Inside a robot joint, this part leads the arm's wires through the middle and carries the output's angle up to a magnetic encoder ring at the far end. Taking the output flange's inner face as zero, the flange offers an 18.5 mm bore from 0 to 5.3 mm with free space below it; a motor shaft with a 19 mm bore spins round the part at up to 3,030 rpm from 5.9 to 97.2 mm and must never touch it, and the ring, 17 mm in bore and 3.5 mm thick, sits with its lower face at 101.8 mm, held by an M2 set screw. The wires twist a full turn either way inside and are drawn through with their plugs on, so the passage should be as wide as possible; 15,000 are needed a year.

No bearing supports the far end, so the part has to stand straight from its foot. A collar 23.5 mm across lies flat on the flange, and the seat above it, 18.46 mm, is bonded into the bore. Even a 0.05 mm error across the collar moves the top only 0.05 × 102 / 23.5 = 0.2 mm, and the gap to the spinning shaft is 0.5.

That gap sets the outside at 18 mm. A 1.5 mm wall then leaves a 15 mm passage for wires and plugs, with a chamfered entry at the foot. I turn it from stainless tube: 303 cuts freely, needs no coating that could flake into the joint, and is nearly three times as stiff as aluminium at this thin wall. At the top a step down to 16.98 mm gives the encoder ring a shoulder, so its height over the sensor comes from the lathe and not from the fitter.

The part in build123d (millimetres):

```python
"""Large hollow axle. The output flange's inner face, zero in the brief, lies at z = -67.3 here."""

import math
from build123d import *

class Sizes:
    """A named set of sizes."""

    def __init__(self, **sizes):
        self.__dict__.update(sizes)


SHOULDER_OFFSET = 137.8
WRIST_2_OFFSET = 99.7
SEAM_GAP = 0.8  # between a lip and the housing that turns beside it
SPIGOT_PLAY = 0.04
LEAD_IN = 0.3
SINK_ROOM = 1  # beside a band, where the seam screws' countersink runs out
LARGE_SEAM = Sizes(name="Large", r=58, lip=12.5, band=9.5, bore=107, play=0.1, screw=4, screw_z=7.6, length=10, count=12)
ELBOW_SEAM = Sizes(name="Forearm", r=44, lip=12.5, band=9.5, bore=79, play=0.08, screw=4, screw_z=7.6, length=10, count=10)
SMALL_SEAM = Sizes(name="Small", r=38, lip=9.5, band=7, bore=68, play=0.08, screw=2.5, screw_z=5.4, length=8, count=12)
for seam in (LARGE_SEAM, ELBOW_SEAM, SMALL_SEAM):
    seam.seat = seam.band + SINK_ROOM
    seam.seat_z = seam.lip - seam.seat  # below the band's seat the lip keeps the link's full diameter
LARGE = Sizes(
    name="Large", seam=LARGE_SEAM, out=62, crotch=5, blend=30, rim=40.5, slant=19, wall=2.8,
    crown=69, crown_tilt=5, crown_flat=(-30, 42, 38),  # flat of the cap: back, front, half width
    gear=Sizes(size=25, d=110, seat=-24, ring=23, circle=102, count=12, screw=4, screw_length=30, race=92, face=-58,
               spline_d=85, spline=10, out_circle=75, hat=63.5, cam=10, torque=(140, 204), grams=(620, 640, 180)),
    motor=Sizes(d=85, stack=17, winding=5.5, bore=63, rim=2.2, hub=51, torque=1.8, amps=11.8, grams=(405, 204)),
    bearing=Sizes(name="6805", bore=25, d=37, w=7, split=29, spring=2),  # sealed on both sides
    # The clutch slips at 2.3 N m, and at 1.5 if greasy (friction 0.15 and 0.1); arm and payload put 1.1 on the shaft.
    brake=Sizes(seat=30, d=40, t=2, spring=(0.7, 1, 1.7), newtons=470, clip=(1.5, 28.6, 3.5, 5), stem=6, catch=11, guide=(10, 10)),
    seal=(102, 111, 5), nose_seal=(22, 28, 4), pocket=(82.5, 8), axle=(18, 15), sleeve=(92, 15), pilot=2, plate_t=6.5,
    cap_screws=[(48.5, 45, 18), (48.5, -45, 18), (48.5, 135, 10), (48.5, -135, 10)],  # radius, angle, length of the post
    post_r=48.5, post_angles=(45, -45, 135, -135), pin_r=31, pin_angle=180, wheel_d=42, magnet_d=34, track_r=13.5, notch=42, hub=24,
    socket_r=35, sockets=dict(J1=266, J2=246, J3=72, J4=91, J5=290, J6=112), bundle=3.7,
    loop_z=60, tails=dict(axle=(55, 62), port=(62, 80), outlet=(55, 62), motor=112), leads=("AWG16", 11.6),
    rated=125, peak=150)  # rated: 1.77 N m of the motor through a gear of 70% efficiency; peak: the drive's limit, 13.9 A
SMALL = Sizes(
    name="Small", seam=SMALL_SEAM, out=48, crotch=4, blend=20, rim=26, slant=22, wall=2.5,
    crown=54, crown_tilt=2, crown_flat=(-24, 28, 27),
    gear=Sizes(size=14, d=70, seat=-21.5, ring=15, circle=64, count=8, screw=3, screw_length=20, race=56, face=-45,
               spline_d=50, spline=7, out_circle=44, hat=35.6, cam=6, torque=(14, 36), grams=(190, 165, 30)),
    motor=Sizes(d=50, stack=14, winding=4, bore=35, rim=1.6, hub=26, torque=0.42, amps=4.4, grams=(122, 68)),
    bearing=Sizes(name="6803", bore=17, d=26, w=5, split=19.8, spring=1.4),  # sealed on both sides
    # The clutch slips at 0.4 N m, and at 0.26 if greasy; hand and payload put 0.14 on the shaft.
    brake=Sizes(seat=20, d=27, t=1.5, spring=(0.4, 0.6, 1), newtons=120, clip=(1.2, 19, 2.6, 4), stem=4, catch=9, guide=(7, 8)),
    seal=(64, 71, 4), nose_seal=(15, 21, 3), pocket=(50, 6.5), axle=(12, 9), sleeve=(56, 10), pilot=1.5, plate_t=5,
    cap_screws=[(29.5, 45, 12), (29.5, -45, 12), (22, 180, 12)],
    post_r=29.5, post_angles=(45, -45, 180), pin_r=20.5, pin_angle=132, wheel_d=28, magnet_d=29, track_r=11.25, notch=24, hub=14,
    socket_r=23, sockets=dict(J1=250, J2=225, J3=72, J4=98, J5=286, J6=203), bundle=2.5,
    loop_z=47, tails=dict(axle=(32, 36), port=(42, 55), outlet=(36, 36), motor=75), leads=("AWG22", 2.1),
    rated=14, peak=28)  # rated: the gear's limit for the average; peak: the drive's limit, 4.2 A
STACK_Z = -10.5  # stator's shoulder
SLIDE_PLAY = 0.02
LINING_T = 0.5
CLIP_LIFT = 0.5
BOARD_POST, PLATE_POST, BOARD_T, HEAT_PLATE_T = 10, 6, 1.6, 2
SENSOR_GAP = 1.6
MAGNET_GAP = 1.4
MAGNET_T = 3.5
AXLE_STEP = 1
AXLE_COLLAR = 5.5
LARGE.port = SHOULDER_OFFSET - LARGE.out - SEAM_GAP
SMALL.port = WRIST_2_OFFSET - SMALL.out - SEAM_GAP
LARGE.pad, SMALL.pad = (33.5, 14, 24), (19.3, 7.4, 15)  # thermal pad over the bridge: x, length, width
for m in (LARGE, SMALL):
    m.r = m.seam.r
    m.flange_z = -m.out - SEAM_GAP - m.seam.lip
    m.floor_z = m.flange_z + m.pocket[1]
    m.web_z = STACK_Z - m.motor.winding - 1
    m.rear_z = m.sleeve[1] - m.pilot
    m.plate_z = m.sleeve[1] + m.plate_t
    m.plate_r = m.post_r + 4
    m.clip_z = m.plate_z + CLIP_LIFT
    m.spring_z = m.clip_z + m.brake.clip[0]
    m.star_z = m.spring_z + m.brake.spring[1] + LINING_T
    m.board_z = m.plate_z + BOARD_POST
    m.heat_z = m.board_z + BOARD_T + PLATE_POST
    m.heat_top = m.heat_z + HEAT_PLATE_T
    m.shaft_top = m.board_z - SENSOR_GAP
    m.magnet_z = m.board_z + BOARD_T + MAGNET_GAP
    m.nose_z = m.gear.face - m.nose_seal[2]
    m.tie_x = (0, m.notch + 6.5)
    m.wire_x = m.notch + 4.5
    m.lead_z = STACK_Z + m.motor.stack + m.motor.winding / 2 + 0.5
    m.plate_angles = (90, -90)


def contour(profile):
    """A turned profile as (diameter, z, arc radius). Its corners are (d, z), (d, z, chamfer) or (d, z, 0, radius of the arc that ends there)."""
    points = []
    for k, (d, z, *more) in enumerate(profile):
        if more and more[0]:
            for other in (profile[k - 1], profile[(k + 1) % len(profile)]):
                step = more[0] / math.hypot((other[0] - d) / 2, other[1] - z)
                points.append((d + (other[0] - d) * step, z + (other[1] - z) * step, 0))
        else:
            points.append((d, z, more[1] if len(more) > 1 else 0))
    return points


def half_section(profile, plane=Plane.XZ):
    """The sketch that is revolved to give a turned piece."""
    points = contour(profile)
    with BuildSketch(plane, mode=Mode.PRIVATE) as sketch:
        with BuildLine():
            for (d0, z0, _), (d1, z1, radius) in zip(points, points[1:] + points[:1]):
                if radius:
                    RadiusArc((d0 / 2, z0), (d1 / 2, z1), radius)
                else:
                    Line((d0 / 2, z0), (d1 / 2, z1))
        make_face()
    return sketch.sketch


def axle_profile(m):
    """It stands square on its collar, and runs half a millimetre clear of the motor shaft."""
    d, bore = m.axle
    seat, foot, top = d + 0.5 - SPIGOT_PLAY, m.floor_z - 1.5, m.magnet_z + MAGNET_T
    return [(bore, foot, 0.8), (d + AXLE_COLLAR, foot, LEAD_IN), (d + AXLE_COLLAR, m.floor_z), (seat, m.floor_z), (seat, m.nose_z), (d, m.nose_z + 0.5),
            (d, m.magnet_z), (d - AXLE_STEP - SLIDE_PLAY, m.magnet_z), (d - AXLE_STEP - SLIDE_PLAY, top, LEAD_IN), (bore, top, LEAD_IN)]


m = LARGE
profile = axle_profile(m)

with BuildPart() as piece:
    revolve(half_section(profile), Axis.Z)

result = piece.part
```
